A robot's camera tilts from 10° down to 70° up on this part, which also sheds the heat of two 1.5 W lamps. All positions are from the tilt axis.

On the right, a servo's disc horn ends 30 mm from the middle, with four M3 threads on a 14 mm circle and a central screw to be reached. On the left, a plastic bush of 5.5 mm, with its flange inside at 30 mm, runs on a fixed pin. The servo and its base stand between the two, up to 10 mm above the axis. The deck lies 21 mm below it.

The camera, 62 × 36 × 20 mm, lies with its underside 23 mm above the axis and its nose 42 mm ahead. In the middle of its back is a card slot 12 mm wide, and above that the plug, which begins 6.5 mm over the underside. A lamp bar, made separately and then welded to this part, closes the front at 42.3 mm. A strap with two M3 screws holds the camera down. Camera and lamp leads must not tug at their plugs. 200 a year.

The head has to straddle the servo, so I bend a bridge from 2 mm 5052: a seat on top and a cheek down each side, 60 mm apart inside. Aluminium spreads the lamps' heat from the bar over the whole bridge, and black anodising helps to radiate it.

The right cheek has four 3.4 mm holes for the horn and a 6.4 mm opening for its central screw. The left has the bush's seat. Their lower corners are clipped, so they pass about 1.5 mm above the deck as the head tilts.

A tongue 32 mm wide carries the camera forward to the lamp bar. Behind the camera, two stops 8 mm wide and 6 mm high are bent up, low and apart, so plug and card stay within reach. Two 4.2 mm holes take clinch nuts for the strap. They end only 1.4 mm short of the side bends, and bending would pull them out of round, so I have them cut at 3 mm in the blank and drilled to 4.2 mm after bending, which takes 0.6 mm off all round and leaves them true. The model shows them finished.

Small slots in the cheeks take cable ties. The leads then bend between cheek and deck, not at their plugs.

The part in build123d (millimetres):

```python
"""Cradle. Bent sheet astride the servo, which carries the camera and sheds the lamps' heat; the origin is on the tilt axis."""

import math
from build123d import *

LEFT, RIGHT = -1, 1
SIDES = (LEFT, RIGHT)
CLEAR = {3: 3.4, 4: 4.5, 5: 5.5, 6: 6.6}  # clearance holes by thread
PRINT_PLAY = 0.3
CLINCH_HOLE = 4.2  # for M3 self-clinching nuts and standoffs
HORN_PCD = 14
CHEEK_IN, CRADLE_T, CRADLE_R, CHEEK_R, SEAT_Z = 30, 2, 2, 3, 23
CHEEK_TOP = SEAT_Z - CRADLE_T - CRADLE_R  # where the cheek's bend ends
CHEEK = [(-31, CHEEK_TOP), (9, CHEEK_TOP), (17.5, 12), (17.5, -9), (10, -16), (-14, -16), (-31, 6)]
TONGUE_W, STOP_W, STOP_H, STOP_PLAY = 32, 8, 6, 0.6  # the seat's tongues, and two stops behind the camera, beside its card slot and under its plug
SPLINE_ACCESS = 6.4
TIE_LAND = 3.6
TIE_SLOT = (3.5, 2.2)
CAMERA_TIE_AT, CAMERA_TIE_RISE = (-12, 10), 20  # on the right cheek's face, ahead of the axis, so that the camera's lead leaves in a wide bow at every tilt
PIVOT_BUSH_OD = 5.5
CAMERA_L = 62
CAMERA_NOSE = -42
LIP_X, STOP_X = CAMERA_NOSE - PRINT_PLAY, CAMERA_NOSE + CAMERA_L + STOP_PLAY
STRAP_X = -16
STRAP_SCREW_Y = 24.5


def block(x, y, z, mode=Mode.ADD, on=Plane.XY):
    """A box between the limits x, y and z, in the part that is being built."""
    x, y, z = sorted(x), sorted(y), sorted(z)
    add(on * Pos(x[0], y[0], z[0]) * Solid.make_box(x[1] - x[0], y[1] - y[0], z[1] - z[0]), mode=mode)


def circle_of(diameter, count=4, start=45):
    turns = [math.radians(start + 360 * k / count) for k in range(count)]
    return [(diameter / 2 * math.cos(t), diameter / 2 * math.sin(t)) for t in turns]


def folded(points, thickness, radius):
    """The section of a bent sheet whose mid-line runs through the points, with that inside radius."""
    with BuildSketch() as section:
        with BuildLine():
            FilletPolyline(*points, radius=radius + thickness / 2)
        line = Wire(section.pending_edges)
        section.pending_edges.clear()
        left, right = (line.offset_2d(thickness / 2, side=side, closed=False) for side in (Side.LEFT, Side.RIGHT))
        ends = [Edge.make_line(a, min((right @ 0, right @ 1), key=lambda b: (b - a).length)) for a in (left @ 0, left @ 1)]
        add(Face(Wire([*left.edges(), *right.edges(), *ends])))
    return section.sketch


def tie_seat(side):
    """Where a cheek's leads are tied: the left one's sloping rear edge, or a land between two slots of the right one. x runs along the leads, z across them."""
    y = side * (CHEEK_IN + CRADLE_T / 2)
    if side == LEFT:
        upper, lower = (Vector(x, y, z) for x, z in CHEEK[1:3])
        middle, along = (upper + lower) / 2, lower - upper
    else:
        middle, along = Vector(CAMERA_TIE_AT[0], y, CAMERA_TIE_AT[1]), Vector(1, 0, 0).rotate(Axis.Y, -CAMERA_TIE_RISE)
    return Plane(middle, x_dir=along, z_dir=along.cross(Vector(0, 1, 0)))


def cheek_face(side, bush_seat=PIVOT_BUSH_OD):
    """The flat of a cheek below its bend, as (x, z): the right one is screwed to the horn, the left one has the pivot's bush."""
    seat = tie_seat(side)
    across = [-TIE_LAND - TIE_SLOT[1] / 2] if side == LEFT else [way * (TIE_LAND + TIE_SLOT[1]) / 2 for way in (-1, 1)]
    slots = [seat.offset(shift).origin for shift in across]
    with BuildSketch() as face:
        Polygon(*reversed(CHEEK), align=None)
        fillet(face.vertices().filter_by(lambda v: v.Y < CHEEK_TOP - 1), CHEEK_R)
        with Locations(*[(slot.X, slot.Z) for slot in slots]):
            Rectangle(*TIE_SLOT, rotation=math.degrees(math.atan2(seat.x_dir.Z, seat.x_dir.X)), mode=Mode.SUBTRACT)  # for a cable tie
        Circle((bush_seat if side == LEFT else SPLINE_ACCESS) / 2, mode=Mode.SUBTRACT)
        if side == RIGHT:
            with Locations(*circle_of(HORN_PCD)):
                Circle(CLEAR[3] / 2, mode=Mode.SUBTRACT)  # horn screws
    return face.sketch


mid, seat = CHEEK_IN + CRADLE_T / 2, SEAT_Z - CRADLE_T / 2
(front, _), (rear, _) = CHEEK[:2]
with BuildPart() as cradle:
    with BuildSketch(Plane.YZ.offset(front)):
        add(folded([(-mid, CHEEK_TOP - 0.1), (-mid, seat), (mid, seat), (mid, CHEEK_TOP - 0.1)], CRADLE_T, CRADLE_R))
    extrude(amount=rear - front, dir=(1, 0, 0))
    block((LIP_X, STOP_X - CRADLE_R), (-TONGUE_W / 2, TONGUE_W / 2), (SEAT_Z - CRADLE_T, SEAT_Z))  # tongues
    for side in SIDES:
        with BuildSketch(Plane.XZ.offset(-side * mid)):
            add(cheek_face(side))
        extrude(amount=CRADLE_T / 2, both=True)
        with BuildSketch(Plane.XZ.offset(-side * (TONGUE_W - STOP_W) / 2)):  # stop
            add(folded([(rear, seat), (STOP_X + CRADLE_T / 2, seat), (STOP_X + CRADLE_T / 2, SEAT_Z + STOP_H)], CRADLE_T, CRADLE_R))
        extrude(amount=STOP_W / 2, both=True)
    with Locations(*[(STRAP_X, side * STRAP_SCREW_Y, SEAT_Z) for side in SIDES]):
        Hole(CLINCH_HOLE / 2, CRADLE_T)  # cut at 3 in the blank and drilled to size after bending, as the side bends are near

result = cradle.part
```
